One upright carries the left end of an icing machine's bridge, with the drive motor outside it. Fifty a year, indoors.

Datum: z = 0 at the foot; y runs rearward from the machine's mid-plane.

- Two 16 mm rods at y = 115, z = 107 and 169, in bonded sockets 19.7 mm across and 18 mm long.
- Screw bearing housing, 23.7 mm across and 18 mm long, at y = 115, z = 138.
- Motor, 0.6 kg: four M5 screws on a 47.14 mm square about that axis. Its face stands 35 mm off the outer side on spacers 10 mm across and 38 mm long.
- M6 tie rod to the other upright at y = 144, z = 130.
- Base, 18 mm thick: M5 × 70 bolts at y = 42 and 168, 6 × 20 dowels at y = 80 and 135.
- Inside: a cable clip, screwed at y = 138, z = 85. A limit switch's roller presses on the face at y = 135, z = 148.

The carriage can push outward on the sockets with 155 N. The head sweeps everything ahead of y = 56 above z = 150, and ahead of y = 81 above z = 166.

Sockets and housing are 18 mm long, so an 18 mm MDF board takes them flush. All their bores and the outline are routed in one set-up, which keeps rods and screw in line. The bores are 20 and 24 mm; the 0.3 mm of slack lets the parts align before the glue sets.

The foot runs from y = 7 to 190, wide enough for a bolt at each end. Its toes are 51 mm high: a 70 mm bolt with a 1.2 mm washer then reaches almost through the base. The tower between them narrows and rises to 190 mm, staying clear of the head.

The rear shoulder is kept full, so the upper rear motor screw at y = 138.6, z = 161.6 has about 15 mm from its centre to the board's edge. Each motor screw gets a threaded insert from the inside and a 3 mm seat outside, which locates the 38 mm spacer.

The tie rod passes through a plain 6.6 mm hole. It takes the 155 N, which would otherwise tip the board on its 18 mm foot. Edges above the foot are rounded 1.5 mm.

The model, in CadQuery:

```python
"""Left upright."""

import cadquery as cq

MDF = 18
EASE = 1.5  # round on the edges above the foot
LEAD_IN = 0.5
CLEAR = {2.2: 2.4, 2.9: 3.2, 3: 3.4, 4: 4.5, 4.2: 4.5, 5: 5.5, 6: 6.6}
PILOT = {2.2: 1.7, 2.9: 2.2, 3: 2.1, 4: 2.8, 4.2: 3.0, 4.8: 3.5}
INSERT_D = 7
INSERT_L = 10
DOWEL_D, DOWEL_L = 6, 20
MOTOR_BOLTS = 47.14
MOTOR_HOLES = [(i * MOTOR_BOLTS / 2, j * MOTOR_BOLTS / 2) for i in (-1, 1) for j in (-1, 1)]
SPACER_D = 10
SPACER_SEAT = 3
HOUSING_D = 24
BASE_TOP = 143
CUP_D = 20
Y_AXIS_Y = 115
Y_AXIS_Z = 281
Y_ROD_GAP = 62
Y_ROD_Z = (Y_AXIS_Z - Y_ROD_GAP / 2, Y_AXIS_Z + Y_ROD_GAP / 2)
TOE_H = 51
UPRIGHT = [(7, 0, 0), (7, TOE_H, 22), (60, TOE_H, 5), (62, 130, 130), (99, 190, 24), (128, 190, 24), (154, 146, 60), (155, TOE_H, 5), (190, TOE_H, 14), (190, 0, 0)]  # y, height, corner radius
MOTOR_SHOULDER = [(139, 190, 24), (155, 164, 30)]  # the left one is fuller at the rear, for the motor's inserts
UPRIGHT_BOLT_Y, UPRIGHT_DOWEL_Y = (42, 168), (80, 135)
TIE_Y = 144
TIE_Z = 273
SADDLE_SCREW = 10
UPRIGHT_SADDLE = (148, 228)

# x = 0 is the middle of the board, z = 0 its foot
RIGHT = cq.Workplane("YZ", origin=(MDF / 2, 0, 0))  # the face toward the carriage; local (y, z)
LEFT = cq.Workplane("ZY", origin=(-MDF / 2, 0, 0))  # local (z, y)
DOWN = cq.Workplane("YX")  # local (y, x)


def board(corners):
    """The board with its corners rounded and its edges eased above the foot."""
    points = [(y, z) for y, z, _ in corners[::-1]]
    outline = cq.Sketch().polygon(points + points[:1])
    for y, z, radius in corners[1:-1]:
        outline = outline.reset().vertices(cq.selectors.NearestToPointSelector((y, z, 0))).fillet(radius)
    outline = outline.reset()
    return (
        cq.Workplane("YZ", origin=(-MDF / 2, 0, 0))
        .placeSketch(outline)
        .extrude(MDF)
        .faces("<X or >X")
        .edges("not <Z")
        .fillet(EASE)
    )


side = board(UPRIGHT[:5] + MOTOR_SHOULDER + UPRIGHT[7:])

# Rod cups, screw housing and tie
side = (
    side.copyWorkplane(RIGHT)
    .pushPoints([(Y_AXIS_Y, z - BASE_TOP) for z in Y_ROD_Z])
    .cskHole(CUP_D, CUP_D + 2 * LEAD_IN, 90)
    .pushPoints([(Y_AXIS_Y, Y_AXIS_Z - BASE_TOP)])
    .cskHole(HOUSING_D, HOUSING_D + 2 * LEAD_IN, 90)
    .pushPoints([(TIE_Y, TIE_Z - BASE_TOP)])
    .hole(CLEAR[6])
)

# Bolts and dowels in the foot
side = side.copyWorkplane(DOWN).pushPoints([(y, 0) for y in UPRIGHT_BOLT_Y]).hole(CLEAR[5], TOE_H)
dowel_depth = DOWEL_L / 2 + 1
# Blind holes that end in a twist drill's point
drill = (
    cq.Workplane("XZ")
    .polyline([(0, 0), (DOWEL_D / 2, 0), (DOWEL_D / 2, dowel_depth), (0, dowel_depth + 0.3 * DOWEL_D)])
    .close()
    .revolve(360, (0, 0), (0, 1))
)
for y in UPRIGHT_DOWEL_Y:
    side = side.cut(drill.translate((0, y, 0)))

# Motor inserts, spacer seats and saddle screw
corners = [(Y_AXIS_Y + y, Y_AXIS_Z - BASE_TOP + z) for y, z in MOTOR_HOLES]
side = (
    side.copyWorkplane(RIGHT)
    .pushPoints(corners)
    .cboreHole(CLEAR[5], INSERT_D, INSERT_L)
    .pushPoints([(UPRIGHT_SADDLE[0] - SADDLE_SCREW, UPRIGHT_SADDLE[1] - BASE_TOP)])
    .hole(PILOT[2.9], 12)
    .copyWorkplane(LEFT)
    .pushPoints([(z, y) for y, z in corners])
    .cskHole(SPACER_D, SPACER_D + 2 * LEAD_IN, 90, SPACER_SEAT)
)

result = side
```
